At the lower end of a robot's picking tool, one stem has to carry two spring-loaded suction plungers side by side. Design the piece that joins them.

Datum: the centre of its upper face. The stem comes from above, 11.1 mm across, and ends in a tenon 7.9 mm wide and 2.5 mm long that runs right across it. An M4 thread goes up its middle. The tenon must fix the plungers' direction.

The plungers' brass guides stand at 11 mm to each side, square to the tenon's length. They are pressed in from below; each has an 8.54 mm seat and a 9.5 mm shoulder. Each plunger pushes its guide up with 5.5 N at the end of its spring, and harder if it bottoms out.

The tool dips into bins among parts as small as 40 × 15 mm, so stay within 45 × 18 mm. Dry, indoor use; 1,000 a year.

Everything here depends on holding two guides parallel and square to the stem. A 6.35 mm plate of 6061-T6 gives each press fit its full thickness to grip. The blank is laser cut; slot and holes are then machined in one set-up, so they stay true to each other.

The outline is a round-ended bar, 37 × 14 mm. It leaves at least 2.75 mm of metal round the 8.5 mm guide holes, which are reamed 0.04 mm smaller than the guides' seats.

A slot 8 mm wide and 2 mm deep crosses the top and keys the tenon with 0.1 mm of play. One M4 screw through a 4.5 mm hole pulls the joint together. Under the slot 4.35 mm remains: 5.5 N at 11 mm gives 60 / 30 = 2 MPa there. The guides' shoulders bear on the underside, so a hard landing can't push them through.

The model, in CadQuery:

```python
"""Cross plate. The origin lies on the stem's axis, 376 mm above the centre of the plate's upper face."""

import cadquery as cq

CLEAR = {2: 2.4, 3: 3.4, 4: 4.5, 5: 5.5, 6: 6.6, 10: 11}
CROSS_TOP = -376
CROSS_PLATE = (14, 37, 6.35)
PLUNGER_Y = 11
TENON_W = 8
TENON_DEPTH = 2
GUIDE_SEAT_D = 8.5

CROSS_BOTTOM = CROSS_TOP - CROSS_PLATE[2]
STEM_TAP = (4, 10)
GUIDE_SPOTS = [(0, PLUNGER_Y), (0, -PLUNGER_Y)]

plate = (
    cq.Workplane("XY", origin=(0, 0, CROSS_BOTTOM))
    .slot2D(CROSS_PLATE[1], CROSS_PLATE[0], 90)
    .extrude(CROSS_PLATE[2])
)
tenon_slot = cq.Workplane("XY", origin=(0, 0, CROSS_TOP)).box(
    CROSS_PLATE[0], TENON_W, 2 * TENON_DEPTH
)
holes = (
    cq.Workplane("XY", origin=(0, 0, CROSS_BOTTOM))
    .circle(CLEAR[STEM_TAP[0]] / 2)
    .pushPoints(GUIDE_SPOTS)
    .circle(GUIDE_SEAT_D / 2)
    .extrude(CROSS_PLATE[2])
)

result = plate.cut(tenon_slot).cut(holes)
```
